- Seat for one levelling jack under the frame of a module-stacking machine.
- Below: a steel floor plate, 20 mm thick, anchored to the hall floor.
- Above, on the pad's centre: the jack's flat end, a ring of 32 mm outside and 17.5 mm inside diameter.
- An M16 screw comes down through the hollow jack and must be held here. Its tip reaches 20 mm below the pad's upper face.
- A collar, 68 mm square and 20 mm high, is welded on top round the jack.
- Load in a crash against the machine's end stops: about 25 kN down or 20 kN up.
- Neighbouring jacks are 266 and 410 mm away.
- Dry hall; 320 a year.

The pad has to spread the jack's push and give the hold-down screw a thread. It is laser-cut from S235 plate, which welds to the floor plate, and then tapped M16 right through.

The thickness is 25 mm: 20 mm for the screw and 5 mm so that its tip can't touch the floor plate. At 20 kN, with half the thread's cylinder in shear, the stress is 20,000 / (π x 16 x 20 / 2) = 40 MPa. The jack's end ring has 564 mm², so 25 kN presses with 44 MPa. Plain mild steel takes both.

The pad is 80 mm square. That leaves a 6 mm ledge round the 68 mm collar for its weld. The corners have a 4 mm radius.

The part in FreeCAD (millimetres):

```python
"""Jack pad."""

import FreeCAD as App
import Part
from FreeCAD import Vector

JACK_PAD = Vector(80, 80, 25)
MIDDLE = [(0, 0)]


def holes(shape, points, z, d, depth):
    """Holes from a face, against its normal."""
    for x, y in points:
        shape = shape.cut(Part.makeCylinder(d / 2, depth, Vector(x, y, z - depth)))
    return shape


pad = Part.makeBox(JACK_PAD.x, JACK_PAD.y, JACK_PAD.z, Vector(-JACK_PAD.x / 2, -JACK_PAD.y / 2, 0))
corners = [e for e in pad.Edges if e.BoundBox.ZLength > JACK_PAD.z / 2]
pad = pad.makeFillet(4, corners)
pad = holes(pad, MIDDLE, JACK_PAD.z, 16, JACK_PAD.z)  # M16

result = pad
Part.show(result)
```
